Each racing quadcopter has two front arms, one on each side, and 3,000 are built a year: 6,000 arms. Dealers want few different spares.

Datum: motor axis, x outward along the arm, in mm.
- Motor: M3 screws from below on a 16 by 19 cross, at 45° to the arm; its shaft end needs a 6.5 hole. Thrust is 10 N upward.
- Two plates, 4 apart, grip the arm from x = −67 inward. M3 screws pass at (−72.1, −4.2), (−87.0, −8.8) and (−71.1, 15.3).
- A battery strap passes 5 from the centre of the innermost screw, on the side toward the frame's middle.
- A soft shoe grips the motor end: inner faces 11.8 to each side and 12.2 outward. In each, a barb 0.6 long, 1.3 high and 6.4 wide sits at mid-thickness.
- Bare wires may touch the arm without a short.

One piece can serve both sides if nothing on it has a top or bottom. So the arm is a flat routed profile, all holes go straight through, and the grooves for the shoe's barbs lie half way up the edge. Turned over, it is the left arm.

Phenolic laminate insulates and is light. At 4 mm thick and 14.5 mm wide, thrust gives 10 × 67 / 38.7 = 17 MPa at the plates, against about 135 MPa. It is not stiff: the tip rises about 2 mm at full thrust.

The pad is 24 mm wide and ends 12.4 mm beyond the axis, so the shoe's faces are 0.2 mm tight. Its grooves are 1.5 mm wide and 0.9 mm deep, cut by a 6 mm slotting cutter. Four radial slots, 3.2 mm wide, cover both the 16 and the 19 mm spacing. Behind the pad, shoulders stop the ends of the shoe. The root spreads out to reach all three screws, which keep the arm from swinging.

The part in CadQuery (millimetres):

```python
"""Front arm. Turned over, it serves on the left."""

import math
import cadquery as cq

ARM_T = 4
M3_CLEAR = 3.2
MOTOR_DIAGONAL = 218
FRONT_ANGLE = 44
FRONT_SWEEP = 38
STACK = 30.5  # standard pattern of 36 mm flight controllers, M3
RAIL_GAP, RAIL_T = 21, 5
RAIL_X = (RAIL_GAP + RAIL_T) / 2
FRONT_BOLT = (24.2, 28)
FRONT_STUD = (STACK / 2, STACK / 2)
FRONT_FOOT = (RAIL_X, 44)
FRONT_HOLES = [FRONT_BOLT, FRONT_STUD, FRONT_FOOT]
SHANK_W = 14.5
PAD_W, PAD_END, PAD_CHAMFER, PAD_R = 24, 12.4, 5.7, 2
PAD_START = -6.3
SHOULDER = (-7.3, 13.2, 0.3)  # the bumper's ends stop here
NECK = (-15.3, SHANK_W / 2, 11)
CUTTER_ROOM = 1.25  # least inside radius of the thick plates
SHAFT_HOLE = 6.5
MOTOR_CROSS = (16, 19)  # standard base of 22xx and 23xx motors, 4 x M3
PAD_FLATS = [
    cq.Location((0, -PAD_W / 2, 0), (0, 0, 1), -90),
    cq.Location((PAD_END, 0, 0), (0, 0, 1), 0),
    cq.Location((0, PAD_W / 2, 0), (0, 0, 1), 90),
]  # x points out of the pad
CATCH_W, CATCH_DEPTH, CATCH_RUN, CATCH_R = 1.5, 0.9, 5, 3  # a groove half way up each flat takes a barb of the bumper
FRONT_FLARE = 63.5
FRONT_KINK = 72.4
FLARE_R = 8.5
FORK_TIP = (8.6, 47.5, 2)
FRONT_ROOT = [(15, FORK_TIP[1], 3), FORK_TIP, (5.6, 24, 6), (14.6, 8.8, 3.2)]  # inner edge


def polar(centre, radius, angle):
    return centre[0] + radius * math.cos(math.radians(angle)), centre[1] + radius * math.sin(math.radians(angle))


def across(corners):
    """The same corners on the other side of an arm."""
    return [(x, -y, *rest) for x, y, *rest in reversed(corners)]


def spots(corners):
    return [c[:2] for c in corners]


def outline(corners):
    """A closed outline of straight edges and rounded corners."""
    sketch = cq.Sketch().polygon(spots(corners + corners[:1]))
    for x, y, radius in corners:
        sketch.reset().vertices(cq.selectors.NearestToPointSelector((x, y, 0))).fillet(radius)
    return sketch.reset()


def arm_place(angle, sweep):
    """Where a right arm lies in the plan."""
    return cq.Location((*polar((0, 0), MOTOR_DIAGONAL / 2, angle), 0), (0, 0, 1), sweep)


FRONT_ARM = arm_place(FRONT_ANGLE, FRONT_SWEEP)


def on_arm(place, corners):
    """Corners of the plan in an arm's own coordinates."""
    points = [(place.inverse * cq.Location((c[0], c[1], 0))).toTuple()[0] for c in corners]
    return [(p[0], p[1], *c[2:]) for p, c in zip(points, corners)]


def pad_corners():
    """The two corners on one side of the motor pad's end."""
    side = PAD_W / 2
    return [(PAD_END - PAD_CHAMFER, side, PAD_R), (PAD_END, side - PAD_CHAMFER, PAD_R)]


def arm(root, holes):
    side = [NECK, SHOULDER, (PAD_START, PAD_W / 2, CUTTER_ROOM), *pad_corners()]
    catches = (
        cq.Workplane("XY", origin=(0, 0, ARM_T / 2))
        .pushPoints([flat * cq.Location((CATCH_R - CATCH_DEPTH, 0, 0)) for flat in PAD_FLATS])
        .slot2D(CATCH_RUN + 2 * CATCH_R, 2 * CATCH_R, 90)
        .extrude(CATCH_W / 2, both=True)
    )
    return (
        cq.Workplane("XY")
        .placeSketch(outline(side + across(side) + root))
        .extrude(ARM_T)
        .polarArray(sum(MOTOR_CROSS) / 4, 45, 360, 4)
        .slot2D((MOTOR_CROSS[1] - MOTOR_CROSS[0]) / 2 + M3_CLEAR, M3_CLEAR)
        .cutThruAll()
        .cut(catches)
        .pushPoints([(0, 0)])
        .circle(SHAFT_HOLE / 2)
        .cutThruAll()
        .pushPoints(holes)
        .circle(M3_CLEAR / 2)
        .cutThruAll()
    )


root = [(-FRONT_KINK, -SHANK_W / 2, 3), *on_arm(FRONT_ARM, FRONT_ROOT[::-1]), (-FRONT_FLARE, SHANK_W / 2, FLARE_R)]

result = arm(root, on_arm(FRONT_ARM, FRONT_HOLES))
```
